Two sliding panels close the front of a cabinet, and this is the visible skin of either one. From the panel's inner edge, at half height, in mm:

- Together the two cover a body 620 x 424 with corner radius 53, with a seam of 1 between them.
- Each is bonded to a metal carrier, 305 x 420, that takes the loads of the hands. The skin must hide it and let the fitter shift it slightly to set the seam.
- Behind the right panel an infrared camera and its 850 nm lamp look out. They need clear views of 64 x 46 at (248.5, 142) and 36 x 38 at (253.5, 76). People must not see them.
- The surface is satin, and is touched and wiped daily.
- The skin weighs at most 0.7 kg, as it hangs far out when open.
- Two per cabinet make 350 a year.

The camera has to see out while nobody sees in. Dark acrylic that passes infrared does both, with no hole and no separate pane. I cut it by laser from polished 4 mm sheet, which weighs 0.62 kg a panel. The laser leaves stress in the edges, and solvent in the lacquer or in a cleaner would craze them. So each blank must be annealed after cutting, about two hours at 80 °C with slow cooling, before it is lacquered.

The satin look comes from a clear lacquer. Lacquer would scatter the camera's view, so on the right panel the two windows are masked and stay polished.

The width is (620 - 1) / 2 = 309.5 mm, and the height 424 mm. The two outer corners have the body's 53 mm radius and the inner ones stay square, so the seam runs straight from top to bottom. The outline is symmetrical about half height, so the same blank, given half a turn, serves on the left.

The panel stands about 2 mm beyond its carrier all round, which hides it and leaves room to set the seam.

CAD program (build123d, mm):

```python
"""Door. Polished dark acrylic that passes infrared. Its face has a clear satin lacquer, but for the right door's two windows"""

from build123d import *

WIDTH, HEIGHT, CORNER = 620, 424, 53
SEAM = 1
DOOR_W, DOOR_T = (WIDTH - SEAM) / 2, 4


def outline(corners):
    """A face through corners (x, y) or (x, y, radius)."""
    with BuildSketch(mode=Mode.PRIVATE) as shape:
        with BuildLine():
            Polyline([c[:2] for c in corners], close=True)
        make_face()
        for x, y, *radius in corners:
            if radius:
                fillet(shape.vertices().sort_by_distance((x, y, 0))[0], radius[0])
    return shape.sketch


shape = outline([(0, -HEIGHT / 2), (DOOR_W, -HEIGHT / 2, CORNER), (DOOR_W, HEIGHT / 2, CORNER), (0, HEIGHT / 2)])
with BuildPart() as door:
    extrude(shape, amount=DOOR_T, dir=(0, 0, 1))

result = door.part
```
